- Carries a three-pole, 480 V, 30 A switch, close to its arcs.
- Datum: underside (z = 0) and the box's centre; x along the poles, y across.
- Steel bridges below, 20 mm wide: M4 threads at x = 8 and 104, y = ±84.
- Poles at y = 0 and ±50. Line straps, 33 mm wide: M5 terminals at x = 102. Load straps, 14 mm wide: M4 screws at x = -5.
- Crossbar: 12 mm, axis at x = 26, z = 21.5, laid in from above.
- Mechanism: 2 mm feet with a 4.2 mm hole at x = 17 and slot at x = 113, y = 84, on a face at z = 4.
- Arc chutes: 23.8 mm long, middle at x = 77.5.
- Lid at z = 56 as far as x = 94; finger shield beyond at z = 59. End wall at x = 140.
- Tapping screws, 3.5 mm: load straps at x = -18; line straps at x = 102, 11.5 mm to either side of the pole; lid at x = 50, y = ±25; shield at x = 122, y = 70.
- Air distances: 25.4 mm between phases, 12.7 mm to steel, or solid barriers.
- Fuses press down with 100 N.
- 3,000 a year.

Next to an arc the base must insulate and must not melt, so it is compression moulded in glass polyester.

The line straps are 33 mm wide at 50 mm pitch, which leaves 17 mm of air where 25.4 is asked. Barriers therefore stand between and outside the poles, 4 mm thick at the foot and 2.8 mm at the top. Past the lid they rise to the shield, and they end 8 mm from the end wall.

The straps sit 14 mm above the steel bridges. Nut pockets and screw holes are 9 mm deep, so 5 mm of plastic still closes them below.

The mould has no side cores. The crossbar's bearings are therefore slots open at the top, 12.5 mm across at the bar, and the bar with its arms drops in complete. The lid has to close them.

Two 4 mm pegs locate the mechanism from the same moulding as the bearings, so its crank lines up with the crossbar. Ribs 24 mm apart hold the chutes without screws. The load seats end over a bridge, which takes the push on the fuses. The push lands 3 mm off the bridge's edge, and 100 N on that lever bends the 14 mm seat with only about 1 MPa.

CAD program (build123d, mm):

```python
"""Switch base. Three bays between barriers; its underside is z = 0."""

from build123d import *

PLATE = 2
DRAFT = 0.6
M5_CLEAR = 5.5
PILOT = 3.1
M4_NUT = (4, 7, 3.2)
M5_NUT = (5, 8, 4.7)
PITCH = 50
POLES = (-PITCH, 0, PITCH)
SHIELD_END = 132
SHIELD_FIX = (122, 70)
DECK, BASE_T, SEAT, WALL_H, LID_T = 56, 4, 14, 56, 3
BRIDGE_XS, BRIDGE_Y = (8, 104), 84
WALLS = (-73, -PITCH / 2, PITCH / 2, 73)
STRAP_W = 14
FUSE_L = 127
CAP_L = 13
FUSE_X = -62
CLIP_XS = (FUSE_X - (FUSE_L - CAP_L) / 2, FUSE_X + (FUSE_L - CAP_L) / 2)
LOAD_FIX = -18
LINE_FIX, TERMINAL_X, LID_SCREW_X = (-11.5, 11.5), 102, 50
PEG_D, PEG_XS = 4, [x + 9 for x in BRIDGE_XS]
BAR_X = 26
BAR_Z = 77.5
BAR_D = 12
CHUTE_X = 77.5
CHUTE_L = 24
PLAY = 0.2


def core_pin(d, depth):
    """A blind moulded hole, with draft."""
    Cone(d / 2 - depth / 90, d / 2, depth, align=(Align.CENTER, Align.CENTER, Align.MAX), mode=Mode.SUBTRACT)


def nut_trap(d, flats, height):
    """The room for a terminal nut under its strap, and for the screw's tip."""
    with BuildPart() as p:
        with BuildSketch():
            RegularPolygon(flats / 2 + PLAY, 6, major_radius=False)
        extrude(amount=-height, taper=1)
        with BuildSketch():
            Circle(d / 2 + 0.3)
        extrude(amount=-9, taper=1)
    return p.part


with BuildPart() as p:
    with BuildSketch():
        with Locations((48, 0)):
            RectangleRounded(146, 152, 2)
        with Locations(*[(x, 2) for x in BRIDGE_XS]):
            RectangleRounded(16, 2 * BRIDGE_Y + 18, 3)
        with Locations(*[(x - 2, BRIDGE_Y - 3) for x in PEG_XS]):
            RectangleRounded(16, 22, 3)
    extrude(amount=BASE_T, taper=2)
    with Locations(*[(x, BRIDGE_Y, BASE_T + PLATE / 2) for x in PEG_XS]):  # pegs set the mechanism to the crossbar
        Cone(PEG_D / 2, PEG_D / 2 - 0.1, PLATE)
    with BuildSketch():  # seats of the straps
        with Locations(*[(0, y) for y in POLES]):
            with Locations((89.5, 0)):
                Rectangle(43, 18)
            with Locations((TERMINAL_X - 0.5, 0)):
                Rectangle(19, 35)
            with Locations((-11, 0)):
                Rectangle(26, STRAP_W)
    extrude(amount=SEAT, taper=DRAFT)
    with BuildSketch():  # barriers, and ribs that hold the arc chutes
        with Locations(*[(SHIELD_END, y) for y in WALLS]):
            Rectangle(152, 4, align=(Align.MAX, Align.CENTER))
        with Locations((CHUTE_X, 0)):
            with GridLocations(CHUTE_L + 3.4, 0, 2, 1):
                Rectangle(3.4, 2 * WALLS[-1])
            with GridLocations(0, PITCH, 1, 3):
                Rectangle(40, 17, mode=Mode.SUBTRACT)
    extrude(amount=WALL_H + LID_T, taper=DRAFT)
    with Locations((95, 0, WALL_H)):  # a step for the lid; beyond it the barriers reach the shield
        Box(120, 160, LID_T, align=(Align.MAX, Align.CENTER, Align.MIN), mode=Mode.SUBTRACT)
    for *at, height in [*[(LID_SCREW_X, y, WALL_H) for y in WALLS[1:3]], (*SHIELD_FIX, WALL_H + LID_T)]:
        with Locations((*at, height)):
            Cone(5.5, 4.8, height, align=(Align.CENTER, Align.CENTER, Align.MAX))
            core_pin(PILOT, 12)
    with BuildSketch(Plane.XZ):  # open bearings of the crossbar
        r = BAR_D / 2 + 0.25
        with Locations((BAR_X, BAR_Z - DECK)):
            Circle(r)
            Polygon((-r, 0), (r, 0), (r + 1, 40), (-r - 1, 40))
    extrude(amount=BRIDGE_Y, both=True, mode=Mode.SUBTRACT)
    with Locations(*[(0, y, SEAT) for y in POLES]):
        with Locations((LOAD_FIX, 0), *[(TERMINAL_X, v) for v in LINE_FIX]):
            core_pin(PILOT, 9)
        for x, nut in ((CLIP_XS[1], M4_NUT), (TERMINAL_X, M5_NUT)):
            with Locations((x, 0)):
                add(nut_trap(*nut), mode=Mode.SUBTRACT)
    with Locations(*[(x, s * BRIDGE_Y) for x in BRIDGE_XS for s in (-1, 1)]):
        Hole(M5_CLEAR / 2)

result = p.part
```
